A robot's wrist gearhead stands upright between two side plates and turns a gripper below. This part joins the side plates and carries the gearhead.

- Datum: the gearhead's axis, and the side plates' lower edges as height zero; x to the rear, in mm.
- Side plates: 10 thick, outer faces 180 apart, lower edges running from x -95 to 135.
- Gearhead: flange of 145 diameter resting 1 below zero, spigot of 124 reaching down, eight M5 screws from above on a 134 circle, 35 long through a 20 thick flange.
- A turning flange of 125 diameter starts 25 below zero.
- Load: 690 N down, 150 N m of tilt when the arm starts, and 200 N m of turning torque.
- The gearhead must stand square to the side plates. 80 a year.

The turning flange limits the depth to less than 25 mm; 20 mm leaves 5 mm of air. I laser-cut a plate of 200 x 180 mm from S235, so that both side plates stand on its edges and are welded there.

The 124 mm bore leaves two strips, 76 mm wide together. The tilt puts about 75 N m on each side of the bore, and the weight 28 N m: some 22 MPa on the 19 mm under the seat.

The gearhead's seat is 147 mm across and faced 1 mm deep after welding, in the same set-up as the bore and with the side plates lined up to the spindle, so the seat comes out square to them, and the axis parallel, whatever the weld has done. The eight M5 threads go right through 19 mm, and the screws reach 15 mm into them. The highest screw load from tilt is 4 x 150 / (8 x 0.134) = 560 N, which is light for M5.

The part in FreeCAD (millimetres):

```python
"""Wrist base. z = 0 is its underside, 20 below the side plates' lower edges."""

import math
import FreeCAD as App
import Part
from FreeCAD import Vector

UP, DOWN = Vector(0, 0, 1), Vector(0, 0, -1)


def polar(r, angle):
    return r * math.cos(math.radians(angle)), r * math.sin(math.radians(angle))


def ring(d, count, start=0):
    return [polar(d / 2, start + 360 * k / count) for k in range(count)]


LEAD_IN = 0.5
SPOT = 1  # depth of a seat that is faced after welding
FORK_OUT = 90
WRIST_AXIS = 135
WRIST_NOSE = -230
WRIST_HEEL = -30
WRIST_BASE_T = 20
GEAR_FLANGE = 145
GEAR_PILOT = 124
GEAR_CASE = ring(134, 8, 22.5)


def level(points, z):
    return [Vector(x, y, z) for x, y in points]


def tapped(points, m, depth, along=DOWN):
    return [Part.makeCylinder(m / 2, depth, p, along) for p in points]


def bored(points, d, depth, along=DOWN):
    holes = []
    for p in points:
        holes.append(Part.makeCylinder(d / 2, depth, p, along))
        holes.append(Part.makeCone(d / 2 + LEAD_IN, d / 2, LEAD_IN, p, along))
    return holes


GEAR_SEAT, GEAR_SEAT_D = WRIST_BASE_T - SPOT, GEAR_FLANGE + 2
WRIST_BASE_HOLES = bored([Vector(0, 0, GEAR_SEAT)], GEAR_PILOT, GEAR_SEAT) + tapped(level(GEAR_CASE, 0), 5, GEAR_SEAT, UP)

base = Part.makeBox(WRIST_HEEL - WRIST_NOSE, 2 * FORK_OUT, WRIST_BASE_T,
                    Vector(WRIST_NOSE + WRIST_AXIS, -FORK_OUT, 0))
base = base.cut(Part.makeCylinder(GEAR_SEAT_D / 2, SPOT, Vector(0, 0, WRIST_BASE_T), DOWN))
for hole in WRIST_BASE_HOLES:
    base = base.cut(hole)

result = base.removeSplitter()
Part.show(result)
```
